In a hail tester, a toothed belt runs round an idler that must stand off a frame rail and slide along it until the belt is taut. Measured from the rail's face, the idler's fixed inner race begins at 35 mm; it has an 8 mm bore and a 12 mm end face, and the turning wheel, 36 mm across, begins only 0.5 mm further out. The rail has an 8.2 mm slot that takes M8 nuts. Design the piece between rail and race: the belt pulls sideways with up to 420 N, 44.5 mm from the rail, in a sheltered space under a deck, and 40 pieces are needed a year.

The belt's pull gives 420 N x 44.5 mm = 18.7 N m at the rail, so the foot matters most. One M8 screw runs through race and stud into the slot nut, and its preload must keep the foot shut. A 12 mm foot would bear on only 1.9 mm of each slot lip. I make it 24 mm, which gives 7.9 mm a side; with 8 kN of preload the joint stays closed up to about 20 N m even along the slot, its weaker direction.

The other end must not touch the wheel, so it narrows to the race's 12 mm over a cone from 27 to 33 mm. There the ring round the 8.5 mm bore has 56 mm², and 8 kN puts 142 MPa on it. Bending adds about 40 MPa, which 6061-T6 stands.

It is a round piece with one through hole, so it is turned from 25 mm bar, parted off and faced to 35 mm.

The model, in FreeCAD:

```python
"""Tensioner stud."""

import FreeCAD as App
import Part
from FreeCAD import Vector

PROFILE = 60
HALF = PROFILE / 2
TABLE_L = 2200
END_X = TABLE_L / 2 - HALF
TRACK_X = 1010
BELT_LANE = 14.5
PULLEY_W = 19
BELT_X = TRACK_X - BELT_LANE
AXLE_REACH = END_X - HALF - BELT_X - PULLEY_W / 2


def half_section(points):
    """The sketch of a turned piece, from (diameter, z) points."""
    corners = [Vector(d / 2, 0, z) for d, z in points]
    return Part.Face(Part.makePolygon(corners + corners[:1]))


STUD_BORE = 8.5
STUD_OUTSIDE = [(24, 0), (24, 27), (12, 33), (12, AXLE_REACH)]
points = [(STUD_BORE, 0), *STUD_OUTSIDE, (STUD_BORE, AXLE_REACH)]

piece = half_section(points).revolve(Vector(0, 0, 0), Vector(0, 0, 1), 360)

result = piece
Part.show(result)
```
